- Large wheel of a 7:1 gear stage in an indexing drive.
- Pinion: 15 teeth, module 1, 20 degrees, profile shift +0.3; axes 60 mm apart.
- Datum: a shoulder on the wheel's shaft. The pinion's teeth lie 8 to 22 mm from it.
- Shaft: 16.03 mm seat, 23 mm long, then a bearing; key 5 x 5 x 16 mm, from 4 to 20 mm.
- A neighbouring hub, 48 mm across, turns 78.75 mm from the wheel's axis.
- Torque: 27 N m peak, both ways; about 425 rpm, in short moves.
- Lubrication: grease.
- Required: 300 a year.

Ratio and pinion give 105 teeth. The pinion's shift of +0.3 must be answered with -0.3 to keep the axes at 60 mm. The wheel is then 106.4 mm across and passes the neighbouring hub with 1.5 mm to spare.

The peak torque puts 27 / 0.0525 = 510 N on the teeth. They are 12 mm wide and lie inside the pinion's 14 mm, so a small shift endways costs no contact. The drive reverses and stops hard, hence case-hardened 16MnCr5, hobbed.

A wheel only 12 mm wide couldn't cover the 16 mm key. A hub of 30 mm brings the bore to 21 mm; it also sets the teeth at the right distance from the shoulder, and ends 2 mm before the bearing. The 16 mm bore is pressed on the slightly larger seat, so the key doesn't work loose when the load reverses.

The model, in FreeCAD:

```python
"""Lay wheel. The shoulder of its shaft lies on z = 45, and the bearing beyond it toward +z."""

import math
import FreeCAD as App
import Part
from FreeCAD import Vector

QUENCH_CORNER = 0.5  # radius in the keyway's corners, against cracks in hardening
FAST_MODULE, FAST_TEETH, FAST_Z, BACKLASH = 1, (15, 105), (54, 66), 0.06
SLOW_Z, PINION_SHIFT = (20, 38), 0.3
WHEEL_SEAT = 16
LOCK_STROKE = 5


def polar(radius, angle):
    return Vector(radius * math.cos(math.radians(angle)), radius * math.sin(math.radians(angle)), 0)


def keyway(width, radius, z0, z1):
    """A hub's keyway toward +x."""
    box = Part.makeBox(radius, width, z1 - z0, Vector(0, -width / 2, z0))
    corners = [e for e in box.Edges
               if abs(e.CenterOfMass.x - radius) < 1e-4 and abs(e.BoundBox.ZLength - (z1 - z0)) < 1e-4]
    return box.makeFillet(QUENCH_CORNER, corners)


def gear_outline(module, teeth, shift=0):
    """Involute teeth of 20 degrees, one of them on +x."""
    pitch, angle = module * teeth / 2, math.radians(20)
    base, root, tip = pitch * math.cos(angle), pitch + (shift - 1.25) * module, pitch + (shift + 1) * module
    thick = module * (math.pi / 2 + 2 * shift * math.tan(angle)) - BACKLASH

    def half(r):
        a = math.acos(base / r)
        return math.degrees(thick / (2 * pitch) + math.tan(angle) - angle - math.tan(a) + a)

    flank = (root, (root + tip) / 2, tip)
    edges = []
    for k in range(teeth):
        mid = 360 * k / teeth
        edges.append(Part.Arc(*[polar(r, mid - half(r)) for r in flank]).toShape())
        edges.append(Part.Arc(*[polar(tip, mid + side * half(tip)) for side in (-1, 0, 1)]).toShape())
        edges.append(Part.Arc(*[polar(r, mid + half(r)) for r in reversed(flank)]).toShape())
        edges.append(Part.LineSegment(polar(root, mid + half(root)),
                                      polar(root, mid + 360 / teeth - half(root))).toShape())
    return Part.Face(Part.Wire(edges))


bottom, (step, top) = SLOW_Z[1] + LOCK_STROKE + 2, FAST_Z
hub, bore = 30 / 2, WHEEL_SEAT / 2
chamfer, corner = 0.5, 1
blank_radius = FAST_MODULE * (FAST_TEETH[1] + 2) / 2 + 1  # beyond the tips of the teeth

# Profile of the blank, from the corner between hub and wheel round to the hub
points = [
    (hub + corner, step),
    (blank_radius, step),
    (blank_radius, top),
    (bore + chamfer, top),
    (bore, top - chamfer),
    (bore, bottom + chamfer),
    (bore + chamfer, bottom),
    (hub - chamfer, bottom),
    (hub, bottom + chamfer),
    (hub, step - corner),
]
points = [Vector(r, 0, z) for r, z in points]
reach = corner * (1 - math.sqrt(0.5))
fillet = Part.Arc(points[-1], Vector(hub + reach, 0, step - reach), points[0]).toShape()
profile = Part.Face(Part.Wire(Part.makePolygon(points).Edges + [fillet]))
blank = profile.revolve(Vector(0, 0, 0), Vector(0, 0, 1), 360)

# The toothed bar is longer than the blank at both ends
teeth = gear_outline(FAST_MODULE, FAST_TEETH[1], -PINION_SHIFT)
teeth.translate(Vector(0, 0, bottom - 1))
gear = blank.common(teeth.extrude(Vector(0, 0, top - bottom + 2)))

gear = gear.cut(keyway(5, WHEEL_SEAT / 2 + 2.3, bottom, top))

result = gear
Part.show(result)
```
